- Holds a sound-and-light alarm behind a window in a rail cart's end plate.
- The window is 70 wide and 60 high. Heights are from its centre, distances from the plate's inner face.
- The alarm stands upright: a base 72 in diameter and 18 high with sound slots round it, then a lens 66 in diameter and 72 high. Both must face the window.
- It is held from below by three M4 screws on a 48 circle. Its cable gland, 15 in diameter, points down from the centre.
- The deck is 115 above the window's centre; the plate's lower edge is 90 below.
- The plate's outer face stays smooth, and the alarm must come off with hand tools.
- 0.2 kg, shaken by the cart's running.

Light and sound share one window, so the shelf's height decides. At 20 mm below the window's centre, the slotted base fills the lower part and the lens the upper.

The bracket is an angle of 3 mm S235, laser cut and bent, 80 mm wide. Its 90 mm shelf carries the alarm 48 mm from the plate, which leaves 12 mm between them. A 17 mm hole passes the gland, with three 4.5 mm holes round it.

The 58 mm leg hangs down against the plate and ends above its lower edge. It goes on two M6 studs welded to the plate's inner face, so nothing shows outside and two nuts free the whole alarm. Welded studs scatter, and each has a collar at its foot, 7.5 mm across and 1 mm high. Holes of 8 mm would clear it by only 0.25 mm all round, so a stud slightly off its place would keep the leg from lying flat or going on at all. The holes are therefore 9.5 mm, 1 mm clear of the collar all round, and each nut, only 10 mm across flats, gets an M6 washer 18 mm across under it. The holes lie 44 mm apart and 40 below the shelf, where a spanner reaches them under the alarm.

The part in CadQuery (millimetres):

```python
"""Alarm bracket, drawn upside down: the shelf's upper face lies on z = 0, 20 below the window's centre, and the leg points to +z, which is down on the cart.
x runs away from the end plate's inner face; y = 0 is the window's middle."""

import math
import cadquery as cq

ALARM_BRACKET_W, ALARM_SHELF, ALARM_LEG, BRACKET_T, BRACKET_R = 80, 90, 58, 3, 3
STUD_X, STUD_DROP, STUD_HOLE = 22, 40, 9.5  # 1 clear all round of the collar at a weld stud's foot; a washer 18 across goes under each nut
ALARM_BACK = 48
ALARM_PCD = 48
ALARM_ANGLES = (90, 210, 330)
ALARM_GLAND_D = 15
CLEAR = {3: 3.2, 4: 4.5, 5: 5.5, 6: 6.6, 8: 9, 10: 11, 12: 13.5, 16: 17.5, 20: 22}


def circle_of(pcd, angles):
    return [(pcd / 2 * math.cos(math.radians(a)), pcd / 2 * math.sin(math.radians(a))) for a in angles]


def folded_angle(first, second, t, r):
    """Section of a folded angle with its heel at the origin, outside sizes along x and y."""
    return (
        cq.Workplane("XZ")
        .moveTo(r + t, 0)
        .lineTo(first, 0)
        .lineTo(first, t)
        .lineTo(t + r, t)
        .tangentArcPoint((t, t + r), relative=False)
        .lineTo(t, second)
        .lineTo(0, second)
        .lineTo(0, r + t)
        .tangentArcPoint((r + t, 0), relative=False)
        .close()
    )


bracket = folded_angle(ALARM_SHELF, ALARM_LEG, BRACKET_T, BRACKET_R).extrude(ALARM_BRACKET_W / 2, both=True)

shelf_holes = (
    cq.Workplane("XY", origin=(ALARM_BACK, 0, 0))
    .circle(ALARM_GLAND_D / 2 + 1)
    .pushPoints(circle_of(ALARM_PCD, ALARM_ANGLES))
    .circle(CLEAR[4] / 2)
    .extrude(BRACKET_T)
)
stud_holes = (
    cq.Workplane("YZ")
    .pushPoints([(y, STUD_DROP) for y in (-STUD_X, STUD_X)])
    .circle(STUD_HOLE / 2)
    .extrude(BRACKET_T)
)

result = bracket.cut(shelf_holes).cut(stud_holes)
```
